- Clamps the rear rubber blade of a curved squeegee to its body, evenly, so that no water slips past.
- Heights are from the floor, with the squeegee raised; angles from the middle of the arc.
- The body's rear face is an arc of 465 mm radius, 546 mm across its ends, from 60 to 96 mm high.
- The blade, 3 mm thick, lies on the outside of that arc from 35 to 91 mm high. Below 60 it must flex freely.
- Six M4 studs stand square to the arc at ±6.5, ±19.5 and ±32.5 degrees, 75 mm high and 10.5 mm out of the body, with hand-turned nuts.
- Driving forward, the floor drags the blade outward with up to 80 N in all.
- Always wet; removed by hand for blade changes.
- One per machine, 1,500 a year.

A long, thin clamp that is always wet is best made as a strip of stainless 304, laser cut with its slots and then rolled. No forming die is needed.

It is rolled to 468 mm inside, the body's radius plus the blade, so it lies on the rubber all along. It is 31 mm high, from the body's lower edge to the blade's top, and leaves the lower 25 mm of blade free.

Drag levers the strip's lower edge outward between nuts 106 mm apart. The 80 N act 40 mm below the studs, the edge resists 15 below: 0.37 N/mm. Even as a flat, simply supported strip, 1.5 mm of steel then bows about 0.4 mm; curve and neighbouring spans reduce that.

The studs spread apart toward the ends, so the thin strip must be flexed by hand and go on from one end, hole by hole. With round 4.5 mm holes it would jam: from a seated hole to the next stud's tip is 107.1 mm, but the strip measures 106.4 between holes even when pulled straight, and their play on the studs adds only 0.5. That is about 0.2 mm short. So all six holes are slots, 4.5 mm high and 5.5 long, along the strip. The play is then 1.5 mm, enough to slip it on and off without tools, and the nuts, 8 mm across where they bear, still cover the slots.

The part in build123d (millimetres):

```python
"""Rear strap."""

import math
from build123d import *

Y = Vector(0, 1, 0)
Z = Vector(0, 0, 1)
CUT = Mode.SUBTRACT
SIDES = (1, -1)
CLEAR = {3: 3.4, 4: 4.5, 5: 5.5, 6: 6.6, 8: 9}  # ISO 273 clearance holes


LIFT = 35
BODY_SPAN = 546
BLADE_HEIGHT = 56
BLADE = 3
STRAP = 1.5
STUD_SLOT = (5.5, CLEAR[4])  # length and height; the studs spread apart, and round holes would jam on them
SQUEEGEE_Z, BLADE_Z = (60, 96), (LIFT, LIFT + BLADE_HEIGHT)
FRONT_ARC = (299, 640)  # y at the middle, radius
REAR_ARC = (FRONT_ARC[0] + 42, 465)


def outline(plane, corners):
    """A polygon on a plane; a third number rounds that corner."""
    with BuildSketch() as sketch:
        with BuildLine():
            Polyline([corner[:2] for corner in corners], close=True)
        make_face()
        for u, v, *radius in corners:
            if radius:
                fillet(sketch.vertices().sort_by_distance((u, v, 0))[0], radius[0])
    face = sketch.face()
    return plane * (face if face.normal_at().Z > 0 else -face)


def heads(points, way, place=Location()):
    return [place * Plane(Vector(point), z_dir=-way).location for point in points]


def round_arc(arc, grow, angles, way):
    y, r = arc
    rays = [Y.rotate(Axis.Z, side * angle) for angle in angles for side in SIDES]
    return [head for ray in rays for head in heads([Vector(0, y - r, 75) + ray * (r + grow)], ray * way)]


REAR_NUTS = round_arc(REAR_ARC, BLADE + STRAP, (6.5, 19.5, 32.5), -1)


def band(arc, inner, outer, zs, span):
    """A strip bent round one of the squeegee's arcs, between two distances from it."""
    y, r = arc
    half = math.degrees(math.asin(span / 2 / r))
    section = Plane.XZ.rotated((0, 0, 90 - half))
    with BuildPart() as strip:
        face = outline(section, [(r + inner, zs[0]), (r + outer, zs[0]), (r + outer, zs[1]), (r + inner, zs[1])])
        revolve(Pos(0, y - r) * face, Axis((0, y - r, 0), Z), 2 * half)
    return strip.part


def stud_slots(length, height, seats):
    """Slots for the studs, level along the strip."""
    with BuildSketch() as sketch:
        SlotOverall(length, height)
    for seat in map(Plane, seats):
        level = Plane(seat.origin, Z.cross(seat.z_dir), seat.z_dir)
        extrude(level * sketch.face(), 2 * STRAP, both=True, mode=CUT)


with BuildPart() as strap:
    add(band(REAR_ARC, BLADE, BLADE + STRAP, (SQUEEGEE_Z[0], BLADE_Z[1]), BODY_SPAN))
    stud_slots(*STUD_SLOT, REAR_NUTS)

result = strap.part
```
